- Middle gear wheel of a servo; it turns over a fixed boss that stands on its own axis.
- Datum: the wheel's underside, on its axis.
- The boss is 8.0 mm across and 3.3 mm high above the datum. A bush flange on it, 4.2 mm across, ends at 3.8 mm.
- Driven by a 10-tooth pinion, module 0.3, 20°, shift +0.4, at 8.9 mm centres, with teeth from -0.5 to 1.8 mm. Reduction: 4.8 : 1.
- Above that pinion, on the same axis, a 5.8 mm pinion turns from 1.8 mm up. Another wheel turns 0.5 mm below the datum.
- Drives a centre pinion: 12 teeth, module 0.3, shift +0.3. Its reduced end is 3.9 mm over the tips and 1.5 mm long, enters from above and stands on the bush flange.
- A 14.6 mm wheel passes overhead at 6.9 mm.
- 0.25 N·m at stall, 940 rpm, greased; 50,000 a year.

The boss stands where a normal hub would be, so the wheel becomes a hat. A hollow 8.6 mm across and 3.8 mm deep clears the boss by 0.3 mm all round, and the centre pinion is held in the 1.5 mm crown.

The toothed rim has 48 teeth for 4.8 : 1 and is 15.2 mm across. Its 1.4 mm face lies wholly within the driving pinion's teeth and stays 0.4 mm below the larger pinion above them.

The hub is 10.7 mm across: a wall of 1.05 mm round the hollow, and still 0.65 mm from that larger pinion.

I turn it from bar, hollow it from the other side, then broach and hob it. The hub is narrower than the tooth roots, so the hob runs out freely. The steel is case-hardened.

The hole in the crown copies the pinion's teeth. At stall its flanks carry 0.25 N·m at about 1.8 mm radius, about 140 N over 12 teeth, or some 28 MPa.

The model, in build123d:

```python
"""Second wheel."""

from collections import namedtuple
from math import acos, cos, pi, radians, sin, tan
from build123d import *

Gear = namedtuple("Gear", "module teeth shift tip backlash")  # backlash: off each tooth
PRESSURE_ANGLE = 20
BACKLASH = 0.015
SECOND_WHEEL, SECOND_PINION = Gear(0.3, 48, 0.3, 15.2, BACKLASH), Gear(0.3, 12, 0.3, 4.4, BACKLASH)
EDGE = 0.1  # broken edges
Pinion = namedtuple("Pinion", "gear length stub_d stub_l socket_pilot")
SECOND = Pinion(SECOND_PINION, 6.2, 3.9, 1.5, 3.2)
STUB_GRIP = 0.01  # interference on the stub's ground tips only; its flanks fit line to line and carry the torque
SECOND_FACE = 1.4
HUB_D = 10.7
HUB_H = 5.3
HUB_CHAMFER = 0.5
HOLLOW_D, HOLLOW_H = 8.6, HUB_H - SECOND.stub_l  # covers the end boss
AXIS = (0, 0)


def half_section(points):
    """(radius, height) points, ready to be revolved about Z."""
    with BuildSketch(Plane.XZ) as sketch:
        Polygon(*points, align=None)
    return sketch.sketch


def discs(z, diameter, *centres):
    with BuildSketch(Plane.XY.offset(z)) as sketch:
        with Locations(*centres):
            Circle(diameter / 2)
    return sketch.sketch


def polar(radius, angle):
    return radius * cos(angle), radius * sin(angle)


def root_radius(gear):
    return gear.module * (gear.teeth / 2 - 1.25 + gear.shift)


def base_radius(gear):
    return gear.module * gear.teeth / 2 * cos(radians(PRESSURE_ANGLE))


def half_tooth(gear, radius):
    """Half the angle that a tooth takes up at this radius; inside the base circle its flanks are radial."""
    pressure = radians(PRESSURE_ANGLE)
    thickness = gear.module * (pi / 2 + 2 * gear.shift * tan(pressure)) - gear.backlash
    roll = acos(min(1.0, base_radius(gear) / radius))
    return thickness / (gear.module * gear.teeth) + tan(pressure) - pressure - tan(roll) + roll


def tooth_gaps(gear, z=0.0):
    """All gaps of a gear that has a tooth on +X."""
    root, rim, middle = root_radius(gear), gear.tip / 2 + 0.02, pi / gear.teeth
    foot = max(root, base_radius(gear))
    radii = [foot + (rim - foot) * share for share in (0, 0.15, 0.4, 0.7, 1)]
    with BuildSketch() as gap:
        with BuildLine():
            flank = Spline([polar(r, half_tooth(gear, r) - middle) for r in radii])
            corner = polar(root, half_tooth(gear, root) - middle)
            if foot > root:
                Line(corner, flank @ 0)
            Line(flank @ 1, (rim + gear.module, 0))
            RadiusArc(corner, (root, 0), -root)
            mirror(about=Plane.XZ)
        make_face()
    with BuildSketch(Plane.XY.offset(z)) as gaps:
        with PolarLocations(0, gear.teeth, start_angle=180 / gear.teeth):
            add(gap.sketch)
    return gaps.sketch


def socket(pinion):
    """The broached hole that takes a pinion's stub."""
    with BuildSketch() as sketch:
        Circle((pinion.stub_d - STUB_GRIP) / 2)
        add(tooth_gaps(pinion.gear), mode=Mode.SUBTRACT)
        Circle(pinion.socket_pilot / 2)
    return sketch.sketch


def socket_mouth(pinion):
    """Diameter of the countersink that leads the stub in."""
    return pinion.stub_d - EDGE


def band(diameter, low, high, below=EDGE, above=EDGE):
    """The outline of a diameter between two heights, with a chamfer at either end."""
    r = diameter / 2
    return ([(r - below, low)] if below else []) + [(r, low + below), (r, high - above)] + ([(r - above, high)] if above else [])


SECOND_WHEEL_OUTLINE = band(SECOND_WHEEL.tip, 0, SECOND_FACE) + band(HUB_D, SECOND_FACE, HUB_H, 0, HUB_CHAMFER)


def socket_room(pinion, z, way):
    """A socket that is entered at this height, going up (1) or down (-1), with its lead-in."""
    mouth = socket_mouth(pinion) / 2
    with BuildPart() as room:
        extrude(socket(pinion).moved(Pos(0, 0, z)), pinion.stub_l, dir=(0, 0, way))
        revolve(half_section([(0, z), (mouth, z), (mouth / 2, z + way * mouth / 2), (0, z + way * mouth / 2)]), Axis.Z)
    return room.part


with BuildPart() as wheel:
    revolve(half_section([(0, 0), *SECOND_WHEEL_OUTLINE, (0, HUB_H)]), Axis.Z)
    extrude(discs(0, HOLLOW_D, AXIS), HOLLOW_H, mode=Mode.SUBTRACT)
    add(socket_room(SECOND, HUB_H, -1), mode=Mode.SUBTRACT)
    extrude(tooth_gaps(SECOND_WHEEL), SECOND_FACE, mode=Mode.SUBTRACT)

result = wheel.part
```
